The inner side of a hub motor is closed by this part. It turns with the wheel and carries one of its two bearings on the fixed axle. Datum: the drum's open face, z 0, positive into the motor.

- Drum: 86 mm outside, 76.03 mm bore, six M2.5 threads on a 40.5 mm radius.
- Bearing: 20 x 32 x 7 mm, standing from z -1.5 to z 5.5. It must run true to the drum's bore.
- Axle: 20 mm across where it leaves the motor.
- Fixed stator: iron from z 6, outside an 18 mm radius; windings from z 3, between radii of 21.5 and 32 mm.
- Outside, keep within z -10 and a diameter of 100 mm.
- Load on this bearing: 65 N in a landing. The drive torque does not pass through this part.
- Dusty floors, no water. 200 a year.

What matters here is concentricity: the air gap depends on the bearing standing true to the drum. So the cover is turned from 6061-T6, with its locating spigot and the bearing's seat cut in one chucking. The spigot is 76 mm across and 1.5 mm deep.

The bearing sits in a hub 38 mm across that ends at z 5.5. That keeps 0.5 mm from the stator's iron and 2.5 mm from the windings. The seat is 0.01 mm tight and 0.1 mm longer than the bearing, so the wheel's two bearings are never clamped against each other.

With only 65 N to carry, the disc between hub and spigot is thinned to 2 mm for lightness. The flange is 3 mm thick, enough to sink six countersunk screws flush. At 88 mm it stands 1 mm outside the drum, which gives the sunk heads their edge. An inner lip leaves 0.3 mm round the axle and shields the bearing from dust.

The model, in CadQuery:

```python
"""Drum cover. The drum's open face, z 0 in the brief, lies at z 131 here; z runs into the motor."""

import math
import cadquery as cq

CLEARANCE = {2.5: 2.7, 3: 3.4, 4: 4.5, 5: 5.5, 6: 6.6}
SUNK_HEAD = 2.24  # ISO 10642 head, in thread diameters


def sin(angle):
    return math.sin(math.radians(angle))


def cos(angle):
    return math.cos(math.radians(angle))


def polar(radius, *angles):
    return [(radius * cos(a), radius * sin(a)) for a in angles]


def spaced(count, first=0):
    return [first + 360 * k / count for k in range(count)]


SEAT_GRIP = 0.01
END_FLOAT = 0.1  # so that no pair of bearings is clamped endwise
COVER_BEARING = {"code": "6804", "bore": 20, "od": 32, "width": 7}
COVER_SEAT_R = (COVER_BEARING["od"] - SEAT_GRIP) / 2
DRUM_R = 43
DRUM_IN = 128
CUP_Z = 131
MAGNET_RING_R = 38
STUB_R = COVER_BEARING["bore"] / 2
COVER_SEAT_Z = 129.5
COVER_SEAT_TOP = COVER_SEAT_Z + COVER_BEARING["width"]
DRUM_SCREWS = polar(40.5, *spaced(6))
DRUM_COVER_RECESS = (19, 36, 130)  # from and to which radius, floor

recess_in, recess_out, recess_floor = DRUM_COVER_RECESS
DRUM_COVER_SECTION = [
    (DRUM_R + 1 - 0.4, DRUM_IN), (DRUM_R + 1, DRUM_IN + 0.4),
    (DRUM_R + 1, CUP_Z), (MAGNET_RING_R, CUP_Z),
    (MAGNET_RING_R, CUP_Z + 1.5 - 0.3), (MAGNET_RING_R - 0.3, CUP_Z + 1.5),
    (recess_out, CUP_Z + 1.5), (recess_out, recess_floor), (recess_in, recess_floor),
    (recess_in, COVER_SEAT_TOP - 0.3), (recess_in - 0.3, COVER_SEAT_TOP),
    (COVER_SEAT_R + 0.4, COVER_SEAT_TOP), (COVER_SEAT_R, COVER_SEAT_TOP - 0.4),
    (COVER_SEAT_R, COVER_SEAT_Z - END_FLOAT), (14, COVER_SEAT_Z - END_FLOAT),
    (14, COVER_SEAT_Z - 0.5), (STUB_R + 0.3, COVER_SEAT_Z - 0.5), (STUB_R + 0.3, DRUM_IN),
]

cover = (
    cq.Workplane("XZ")
    .polyline(DRUM_COVER_SECTION)
    .close()
    .revolve(360, (0, 0), (0, 1))
    .faces("<Z")
    .workplane(origin=(0, 0, DRUM_IN))
    .pushPoints(DRUM_SCREWS)
    .cskHole(CLEARANCE[2.5], SUNK_HEAD * 2.5, 90)
)

result = cover
```
